A rope drum in a robot's forearm turns a shaft at right angles to it, one turn for one. This part is the gear on the drum.

Datum: the point where the two axes cross; distances run along the drum's axis.
- The mating pinion has 18 stub teeth of module 1.5, with a 4 mm face and a cone distance of 19.1 mm.
- A needle bearing, 10 mm outside, sits in this gear from 13.5 to 21.5 mm, on a fixed axle.
- The drum's hub begins at 18 mm. It is 21.4 mm across, with a 13 mm centring bore that is free to 21.8 mm.

Peak torque is 5.7 N m in both directions, and the drum must follow without slip. Greased but unsealed. 20 a year.

One to one at 90° means a mitre gear equal to its pinion: 18 teeth of module 1.5, 28.6 mm over the tips. At the middle of the face, 12.1 mm out, the teeth carry 5.7 N m / 12.1 mm = 470 N on 4 mm of width, so the gear is of hardened 42CrMo4. Twenty a year do not pay for a bevel cutter set; the blank is turned and the teeth are cut on the mill.

Behind the teeth, a hub of the drum's own diameter ends at 18 mm. A 12.95 mm spigot goes on into the drum and centres it. The bearing's 9.99 mm seat runs through both, so the spigot gives the bearing its length without moving the drum back.

Three M2 threads hold the drum, and two 2 mm dowels carry the torque, about 330 N each. All lie at 8.6 mm radius, midway between spigot and hub edge. Seat and spigot are ground after hardening. No grinding wheel can leave a sharp corner where the spigot meets the hub: with a 0.2 mm radius there, the drum's bore would stand about 0.1 mm off the hub. So the spigot's foot has a relief groove 1 mm wide and 0.2 mm deep; 1.28 mm of wall stays under it, and the 2.2 mm of spigot beyond it centre the drum.

The part in CadQuery (millimetres):

```python
"""Drum gear. The origin is the point where the two axes cross; distances along the drum's axis run toward -z."""

import math
import cadquery as cq

LEAD_IN = 0.3
PIVOT_BUSH = (6, 8, 4, 12, 1)  # PTFE-lined: bore, outside, width, flange, its width
PILOT_NEEDLES = (6, 10, 8)  # HK0608
TIGHT = 0.01
PIVOT_SHIM = 0.5
END_PLAY = 0.05
RING_FLAT = 12.5
PLATE_Y = RING_FLAT + PIVOT_BUSH[2] + PIVOT_SHIM + PIVOT_BUSH[4]
BEVEL_M, BEVEL_Z, BEVEL_FACE, BEVEL_BACKLASH = 1.5, 18, 4, 0.06  # stub-tooth mitre gears
BEVEL_ADDENDUM, BEVEL_DEDENDUM = 0.75, 1
BEVEL_WEB_Y = RING_FLAT + PIVOT_BUSH[4]
BEVEL_BACK_Y = 14.8
DRUM_BOLT_R = 8.6
YAW_HUB_R = 10.7
YAW_SPIGOT_D = 13
SPIGOT_RELIEF_W, SPIGOT_RELIEF_DEPTH = 1, 0.2  # the grinding wheel runs out in it, so that the drum seats on the hub


def polar(r, angle):
    return r * math.cos(math.radians(angle)), r * math.sin(math.radians(angle))


def circle_of(r, count, first=0):
    return [polar(r, first + 360 * k / count) for k in range(count)]


PILOT_SEAT = PILOT_NEEDLES[1] - TIGHT
BEVEL_CONE = BEVEL_M * BEVEL_Z / math.sqrt(2)
BEVEL_TOE = 1 - BEVEL_FACE / BEVEL_CONE


def bevel_point(height, scale=1):
    """(radius, z) at that height over the pitch cone, whose apex is the origin; scale 1 is the heel."""
    return scale * (BEVEL_CONE + height) / math.sqrt(2), -scale * (BEVEL_CONE - height) / math.sqrt(2)


def bevel_flank(height):
    """Half width of a tooth gap at the heel, at that height over the pitch cone."""
    pitch, r = math.pi * BEVEL_M, BEVEL_CONE + height
    cone = math.pi / 4 + math.atan2(height, BEVEL_CONE)
    base = math.asin(math.cos(math.radians(20)) / math.sqrt(2))

    def involute(angle):  # on a sphere
        roll = math.acos(min(1, math.cos(angle) / math.cos(base)))
        return roll / math.sin(base) - math.atan(math.tan(roll) / math.sin(base))

    half = 0
    for _ in range(4):
        half = (pitch + BEVEL_BACKLASH) / 2 / (BEVEL_M * BEVEL_Z) + involute(math.atan(math.tan(cone) / math.cos(half))) - involute(math.pi / 4)
    return r / math.sqrt(2) * math.tan(half)


BEVEL_ROOT, BEVEL_TIP = -BEVEL_DEDENDUM * BEVEL_M, BEVEL_ADDENDUM * BEVEL_M


def bevel_rim():
    """Half section of the toothed rim, from the web over the tips to its back."""
    toe, heel = bevel_point(BEVEL_TIP, BEVEL_TOE), bevel_point(BEVEL_TIP)
    return [(toe[0] - toe[1] - BEVEL_WEB_Y, -BEVEL_WEB_Y), toe, heel, (heel[0] - BEVEL_BACK_Y - heel[1], -BEVEL_BACK_Y)]


def bevel_gap():
    heights = [BEVEL_ROOT + (BEVEL_TIP + 0.1 - BEVEL_ROOT) * k / 6 for k in range(7)]
    sections = []
    for scale in (BEVEL_TOE - 0.03, 1.1):
        r, z = bevel_point(0, scale)
        right, left = ([(side * scale * bevel_flank(h), scale * h) for h in heights] for side in (1, -1))
        section = (
            cq.Workplane(cq.Plane(origin=(r, 0, z), xDir=(0, 1, 0), normal=(1, 0, -1)))
            .spline(right)
            .lineTo(*left[-1])
            .spline(left[-2::-1], includeCurrent=True)
            .close()
        )
        sections.append(section.val())
    return cq.Workplane(obj=cq.Solid.makeLoft(sections))


BEVEL_STEP = 360 // BEVEL_Z
DRUM_GAPS = range(BEVEL_STEP // 2, 360, BEVEL_STEP)


def bevel_gear(blank, gaps):
    gear = cq.Workplane("XZ").polyline(blank).close().revolve(360, (0, 0, 0), (0, 1, 0))
    gap = bevel_gap()
    for angle in gaps:
        gear = gear.cut(gap.rotate((0, 0, 0), (0, 0, 1), angle))
    return gear


SPIGOT_R, SPIGOT_Y = (YAW_SPIGOT_D - END_PLAY) / 2, BEVEL_WEB_Y + PILOT_NEEDLES[2]
DRUM_GEAR_BLANK = [(PILOT_SEAT / 2, -BEVEL_WEB_Y), *bevel_rim(), (YAW_HUB_R, -BEVEL_BACK_Y), (YAW_HUB_R, -PLATE_Y), (SPIGOT_R - SPIGOT_RELIEF_DEPTH, -PLATE_Y),
                   (SPIGOT_R - SPIGOT_RELIEF_DEPTH, -PLATE_Y - SPIGOT_RELIEF_W), (SPIGOT_R, -PLATE_Y - SPIGOT_RELIEF_W), (SPIGOT_R, LEAD_IN - SPIGOT_Y),
                   (SPIGOT_R - LEAD_IN, -SPIGOT_Y), (PILOT_SEAT / 2 + LEAD_IN, -SPIGOT_Y), (PILOT_SEAT / 2, LEAD_IN - SPIGOT_Y)]
DRUM_BOLTS, DRUM_DOWELS = circle_of(DRUM_BOLT_R, 3, 30), circle_of(DRUM_BOLT_R, 2, 60)


def make_drum_gear():
    holes = cq.Workplane("XY").pushPoints(DRUM_BOLTS + DRUM_DOWELS).circle(1).extrude(-SPIGOT_Y)  # M2, and dowels
    return bevel_gear(DRUM_GEAR_BLANK, DRUM_GAPS).cut(holes)


result = make_drum_gear()
```
